The base of a hospital cart is open at its two ends of travel and needs a cover at each, 40 a year in all.

Positions are from the middle of the opening, heights from the floor.
- The opening lies between two neighbouring covers, 488 mm apart. The welded frame can put them a millimetre or two out.
- The top meets the deck's underside at 188 mm.
- Below, a toe pedal moves in and out, and its top rises to 60 mm. A shoe must reach it.
- Upper frame rail: M5 threads at height 178, at 0 and ±200 mm. The same bolts hold a 2 mm metal edge strip flat over the deck's edge and the cover, down to height 167. The deck's edge stands 6 mm out from the faces of both rails.
- Lower frame rail: M5 threads at height 105, at ±200 mm. These screws are in the open and must not catch on anything.
- Knocks, mopping, disinfectant.

This cover must never decide where its neighbours go. It is 484 mm long in a 488 mm opening, so 2 mm at each end takes up the frame's scatter. It is 123 mm high, which puts its lower edge at 65 mm: 5 mm above the pedal at its highest, and open for a shoe.

I rout it from 6 mm plywood and paint it. Five fixings on two rails hold it flat, so it needs no ribs or folded edges.

The two rows of holes differ. The upper three are plain, because the metal strip lies over them and takes the bolt heads. They are 6.5 mm for M5, since strip, board and frame must all line up. The lower two are countersunk to 11.2 mm, which leaves the heads flush where trolleys and mops pass.

The model, in CadQuery:

```python
"""Side skirt. It lies flat, outer face up: x runs along the opening from its middle, y is the height above the lower edge, which is 65 mm from the floor, and z = 0 is the face on the rails."""

import cadquery as cq

BASE_D = 500  # over the skirts
SKIRT_Z, SKIRT_T = 65, 6
DECK_Z, PLY = 200, 12  # the deck's top face and its thickness
FRAME_TOP = DECK_Z - PLY
SKIRT_H = FRAME_TOP - SKIRT_Z
SIDE_SKIRT_L = BASE_D - 2 * SKIRT_T - 4  # the seams take up the welded frame's scatter
TUBE = 20
TOP_RAIL_Z = FRAME_TOP - TUBE / 2
LOW_RAIL_Z = 105
SIDE_BOLT_Y = (-200, 0, 200)
SIDE_SCREW_Y = (-200, 200)
CLEAR = {3: 3.4, 4: 4.5, 5: 5.5}
LOOSE = {3: 4, 4: 5.5, 5: 6.5}  # where strip, board and frame must line up; the frame is drilled after welding
SINK = {3: 6.72, 4: 8.96, 5: 11.2}  # ISO 10642
SIDE_SKIRT_BOLTS = [(y, TOP_RAIL_Z - SKIRT_Z) for y in SIDE_BOLT_Y]
SIDE_SKIRT_SCREWS = [(y, LOW_RAIL_Z - SKIRT_Z) for y in SIDE_SCREW_Y]


skirt = (
    cq.Workplane("XY")
    .box(SIDE_SKIRT_L, SKIRT_H, SKIRT_T, centered=(True, False, False))
    .faces(">Z")
    .workplane(origin=(0, 0, 0))
    .pushPoints(SIDE_SKIRT_BOLTS)
    .hole(LOOSE[5])
    .pushPoints(SIDE_SKIRT_SCREWS)
    .cskHole(CLEAR[5], SINK[5], 90)
)

result = skirt
```
